The neck joins a robot's forearm to the fixed output of its wrist-roll reducer; distances run forward from the forearm's front face along the roll axis. That face is 176 mm across and has a 120 mm bore, 6.5 mm deep, in a wall 22 mm thick that can be reached from behind only at its two sides; the reducer's output, 116 mm across, seats facing back at 16 mm, with ten M8 threads and two opposite 8 mm pins evenly spaced on a 92 mm circle, a pin 15° left of the top, looking forward. The reducer's case and the fork's collar turn round it, 160 mm across from 34 to 95 mm, with screw heads back to 29 mm, inside them a boss of the case, 136 mm across, back to 20 mm, and a zero notch on the collar's left at 78 mm, while a 38 mm shaft passes through the middle; the joint carries 625 N m of torque and an estimated 1,350 N m of tilt, in oil mist. 1,500 necks are made a year.

The part hangs at the end of the forearm, so it is aluminium A356, sand cast and turned from both ends.

A web 12 mm thick, from 4 to 16 mm, takes the reducer. A 3 mm deep recess of 116 mm centres its output, and a 48 mm hole passes the shaft. Behind the web, a 4 mm spigot enters the forearm's bore.

Six M8 screws come from the forearm, three at each side on 76 mm radius, where a key can reach. About the lower edge, 1,350 N m pulls the hardest-loaded one with some 3.2 kN. A 10 mm diamond pin at the top sets the angle.

In front, a skirt of 162 mm bore covers the turning collar with 1 mm of gap and ends at 93 mm, 2 mm short of the fork's shoulder. Its floor at 27 mm clears the screw heads by 2 mm, and a 138 mm bore in that floor, down to 19 mm, clears the case's boss by 1 mm. The skirt's wall is 4.5 mm at its front, enough for the M4 thread of a zero gauge at 78 mm.

The part in build123d (millimetres):

```python
"""Wrist neck. z runs forward from the forearm's front face, along the roll axis; x points up, and y to the right, looking forward."""

import math
from collections import namedtuple
from build123d import *

ARM_LENGTH = 820
PITCH = {3: 0.5, 4: 0.7, 5: 0.8, 6: 1, 8: 1.25, 10: 1.5, 12: 1.75, 16: 2, 20: 2.5}
CLEARANCE = {3: 3.4, 4: 4.5, 5: 5.5, 6: 6.6, 8: 9, 10: 11, 12: 13.5, 20: 22}
WASHER = (8.4, 16, 1.6)  # ISO 7089 M8
PLAY = 0.06  # off the diameter of a pilot
LEAD = 0.6  # lead-in chamfer
Bolting = namedtuple("Bolting", "plane spots d grip length")
Pinning = namedtuple("Pinning", "spots d length")  # dowels, half in each piece


def polar(radius, angle):
    return radius * math.cos(math.radians(angle)), radius * math.sin(math.radians(angle))


def ring(circle, count, start=0):
    return [polar(circle / 2, start + 360 * k / count) for k in range(count)]


def pinned_ring(circle):
    """Ten screws and two dowels, evenly spaced."""
    spots = ring(circle, 12, 15)
    return spots[1:6] + spots[7:], Pinning(spots[::6], 8, 20)


def above(z, x=0, y=0):
    return Plane((x, y, z), (1, 0, 0), (0, 0, 1))


def below(z, x=0, y=0):
    return Plane((x, y, z), (1, 0, 0), (0, 0, -1))


def radial(radius, angle, z):
    return Plane((*polar(radius, angle), z), (0, 0, 1), (*polar(1, angle), 0))


Wave = namedtuple("Wave", "rim circle screws flange body depth output rise rows")  # rows: the heights of the output bearing's rollers
WAVE_40 = Wave(160, 146, 24, 14, 130, 38, 98, 24, (9,))  # another joint's reducer, of the same size
HOLLOW_WAVE = WAVE_40._replace(circle=148, output=116, rise=32, rows=(7, 21))  # the wrist-roll reducer; two full rows of rollers, back to back, bear the whole wrist
NECK_R = 88
NECK_SHOULDER = 378
ARM_FRONT = 400
NECK_PILOT = 120
NECK_SCREW_R = 76
NECK_SEAM, NECK_END, SKIRT_R = 447, 493, 85.5
FORK_SEAT, FORK_START = -372, -325


def wave_boss(wave):
    """Radius of the case inside its screws' heads."""
    return wave.circle / 2 - 6


(A4_SPOTS, A4_DOWELS), (A5_SPOTS, A5_DOWELS) = pinned_ring(92), pinned_ring(78)
NECK_WEB_T = 12
A4_OUTPUT = Bolting(above(HOLLOW_WAVE.rise), A4_SPOTS, 8, NECK_WEB_T + WASHER[2], 25)
A1_DOWEL = Pinning([polar(104, 90)], 10, 24)  # another joint's pin; the neck's has the same size
NECK_SCREWS = Bolting(below(0), [polar(NECK_SCREW_R, side + k * 26) for side in (90, 270) for k in (-1, 0, 1)], 8, ARM_FRONT - NECK_SHOULDER, 40)
NECK_DOWEL = A1_DOWEL._replace(spots=[(NECK_SCREW_R, 0)])  # clocks the neck, which carries the zero gauge, on the forearm
Cartridge = namedtuple("Cartridge", "thread tip seat hexagon")  # tip and seat: from the notched face
LONG_CARTRIDGE, SHORT_CARTRIDGE = Cartridge(8, 1.2, 14.5, 13), Cartridge(4, 0.5, 5.5, 7)
Gauge = namedtuple("Gauge", "plane cartridge", defaults=[LONG_CARTRIDGE])  # the plane lies on the notched face
COLLAR_NOTCH = above(HOLLOW_WAVE.rim / 2, FORK_START - 17)
A4_GAUGE = Gauge(radial(HOLLOW_WAVE.rim / 2, -90, ARM_LENGTH + COLLAR_NOTCH.origin.X - ARM_FRONT), SHORT_CARTRIDGE)


def outline(points):
    """A polygon of (x, y) or (x, y, corner radius)."""
    if sum(a[0] * b[1] - a[1] * b[0] for a, b in zip(points, [*points[1:], points[0]])) < 0:
        points = points[::-1]
    with BuildSketch() as shape:
        Polygon(*[p[:2] for p in points], align=None)
        for x, y, radius in (p for p in points if len(p) > 2 and p[2]):
            fillet(shape.vertices().sort_by_distance((x, y, 0))[0], radius)
    return shape.face()


def turned(profile, plane=Plane.XY):
    """A profile of (radius, height) revolved about the plane's normal."""
    return plane.location * Solid.revolve(Plane.XZ * outline(profile), 360, Axis.Z)


def tube(bore, outside, low, high, plane=Plane.XY):
    return turned([(bore / 2, low), (outside / 2, low), (outside / 2, high), (bore / 2, high)], plane)


def cut(*solids):
    add(list(solids), mode=Mode.SUBTRACT)


def at_spots(plane, spots, solid):
    return [plane.location * Pos(*spot) * solid for spot in spots]


def holes(plane, spots, d, depth, clear=0):
    """Plain holes into the face that the plane lies on; clear also takes away what stands above it."""
    return at_spots(plane, spots, tube(0, d, -depth, clear))


def thread_depth(bolting):
    return math.ceil(bolting.length - bolting.grip + 1.5 * PITCH[bolting.d])


def core_depth(bolting):
    return thread_depth(bolting) + 2 * PITCH[bolting.d]


def tapped(*boltings):
    """The threads of screwed joints, with the core holes beyond them."""
    cutters = []
    for b in boltings:
        core, depth = (b.d - PITCH[b.d]) / 2, thread_depth(b)
        hole = turned([(0, 1), (b.d / 2, 1), (b.d / 2, -depth), (core, -depth), (core, -core_depth(b)), (0, -core_depth(b) - 0.36 * core)])
        cutters += at_spots(b.plane, b.spots, hole)
    return cutters


def dowel_holes(plane, pinning, depth=None):
    return holes(plane, pinning.spots, pinning.d, depth or pinning.length / 2 + 1)


def dowel_sockets(pinning):
    """Blind holes up into a piece that seats on z = 0."""
    return holes(Plane.XY, pinning.spots, pinning.d, 0, pinning.length / 2 + 1)


def gauge_hole(gauge):
    return tube(0, gauge.cartridge.thread, 0, gauge.cartridge.seat + 1, gauge.plane)


NECK_WEB = ARM_LENGTH + FORK_SEAT - HOLLOW_WAVE.rise - ARM_FRONT  # where the reducer's output seats, from the forearm's front face
NECK_HEADS = below(NECK_WEB - NECK_WEB_T)


def neck_profiles():
    """Outside, front bore and rear bore of the wrist neck."""
    seam, end, pilot, skirt = NECK_SEAM - ARM_FRONT, NECK_END - ARM_FRONT, (NECK_PILOT - PLAY) / 2, HOLLOW_WAVE.rim / 2 + 1
    outside = [(pilot - LEAD, -4), (pilot, LEAD - 4), (pilot, 0), (NECK_R - 1, 0), (NECK_R, 1), (NECK_R, seam - 1), (NECK_R - 1, seam),
               (SKIRT_R, seam), (SKIRT_R, end - 1), (SKIRT_R - 1, end)]
    floor, boss = NECK_WEB + HOLLOW_WAVE.rise - HOLLOW_WAVE.flange - 7, wave_boss(HOLLOW_WAVE) + 1  # clear of the case and its screws
    front = [(skirt + LEAD, end), (skirt, end - LEAD), (skirt, floor), (boss, floor), (boss, NECK_WEB + 4), (boss - 1, NECK_WEB + 3), (HOLLOW_WAVE.output / 2 + LEAD, NECK_WEB + 3),
             (HOLLOW_WAVE.output / 2, NECK_WEB + 3 - LEAD), (HOLLOW_WAVE.output / 2, NECK_WEB), (24, NECK_WEB)]
    rear = [(24, NECK_WEB - NECK_WEB_T), (55, NECK_WEB - NECK_WEB_T), (55, -4)]
    return outside, front, rear


with BuildPart() as neck:
    add(turned([point for profile in neck_profiles() for point in profile]))
    cut(*holes(NECK_HEADS, A4_OUTPUT.spots, CLEARANCE[8], 15), *dowel_holes(NECK_HEADS, A4_DOWELS, 15), *dowel_sockets(NECK_DOWEL), *tapped(NECK_SCREWS), gauge_hole(A4_GAUGE))

result = neck.part
```
